Design the piece that keeps a 6 kg battery from sliding out of the front of our robot and covers the electrics behind the service hatch. Staff remove it at each battery change. Worst push: 59 N, from the battery's handle, 44 mm up.

Zero is the battery bench's top, on the centre line, at the front face of two tray ears. The ears have M4 nuts 76 mm either side, 123 up. The bench has two slots, 16.4 × 2.4 mm, 40 either side, centred 1 mm ahead of zero; its sheet is 2 mm thick. The handle ends 2 mm behind zero, and a 3 mm foam pad goes between. Leads behind rise to 162 mm. The deck overhead starts at 174 mm.

The hatch holds on by two magnets, 55 either side and 58 up. Its two 7.5 mm pins, 28 either side and 10 up, reach 1 mm behind zero. The opening is 181 mm wide and runs from 2 mm below zero to 190 above. We build 2,000 a year.

A flat plate does all of it, so there is nothing to bend. It must be magnetic, because the hatch's magnets hold on to it directly. I use 2 mm DC01, laser cut, tumbled and zinc plated.

The plate is 168 × 169 mm: wide enough to cover the battery's end, high enough to hide the leads, and 6 mm clear of the opening on each side. Two tabs, 16 mm wide, reach 4 mm down into the bench's slots. Only two screws are then needed, at the top, where a driver reaches them. To remove the plate, lift it by a little over 4 mm and tip it out. The deck leaves 5 mm for that.

The battery's push lies between tabs and screws: 59 × 44 × 79 / 123 = 1,670 N mm. Over the full width that is 1,670 / (168 × 2² / 6) = 15 MPa.

Two 8 mm holes take the hatch's pins with 0.5 mm to spare. The foam pad is squeezed by 1 mm, which keeps the battery from rattling.

CAD program (FreeCAD, mm):

```python
"""Battery stop. Holds the battery in and walls off the electrics behind the hatch: two tabs below, two screws above.

Drawn lying flat: x runs across, y up from the bench's top, z forward from the ears' front face.
Heights in the constants count from the ground, 128 mm below the bench's top."""

import FreeCAD as App
import Part
from FreeCAD import Vector

SIDES = (-1, 1)
CLEAR = {3: 3.4, 4: 4.5, 5: 5.5, 6: 6.6, 8: 9}
HATCH_Z = 126
PLATE_Z = 50
PLATE_T = 4
PLATE_TOP = PLATE_Z + PLATE_T
BATTERY_Z = HATCH_Z + 2
GUARD_HALF, GUARD_TOP, GUARD_T, GUARD_TAB_X, GUARD_TAB = 84, 297, 2, 40, (16, 4)
TRAY_POST_L = 179
TRAY_Z = PLATE_TOP + TRAY_POST_L
TRAY_EAR_X = 76
HATCH_PIN_X = 28
HATCH_REST_ZS = (138, 240)


def both(*points):
    """Each point on the left, then on the right."""
    return [(s * p[0], *p[1:]) for s in SIDES for p in points]


BATTERY_STOP_SCREWS = both((TRAY_EAR_X, TRAY_Z + 18))


def oblong(w, h, radius, at):
    box = Part.makeBox(w, h, GUARD_T, Vector(at[0] - w / 2, at[1] - h / 2, 0))
    corners = [e for e in box.Edges if abs(e.CenterOfMass.z - GUARD_T / 2) < 1e-6]
    return box.makeFillet(radius, corners)


def pierce(shape, depth, *patterns):
    """Holes in the part being built; each pattern is (diameter, points)."""
    for d, points in patterns:
        for x, y in points:
            shape = shape.cut(Part.makeCylinder(d / 2, depth, Vector(x, y, 0)))
    return shape


height = GUARD_TOP - BATTERY_Z
part = oblong(2 * GUARD_HALF, height, 6, (0, height / 2))
for tab in both((GUARD_TAB_X, 0)):
    part = part.fuse(oblong(GUARD_TAB[0], 2 * GUARD_TAB[1], 1.5, tab))
part = part.removeSplitter()
part = pierce(part, GUARD_T, (CLEAR[4], [(x, z - BATTERY_Z) for x, z in BATTERY_STOP_SCREWS]), (8, both((HATCH_PIN_X, HATCH_REST_ZS[0] - BATTERY_Z))))

result = part
Part.show(result)
```
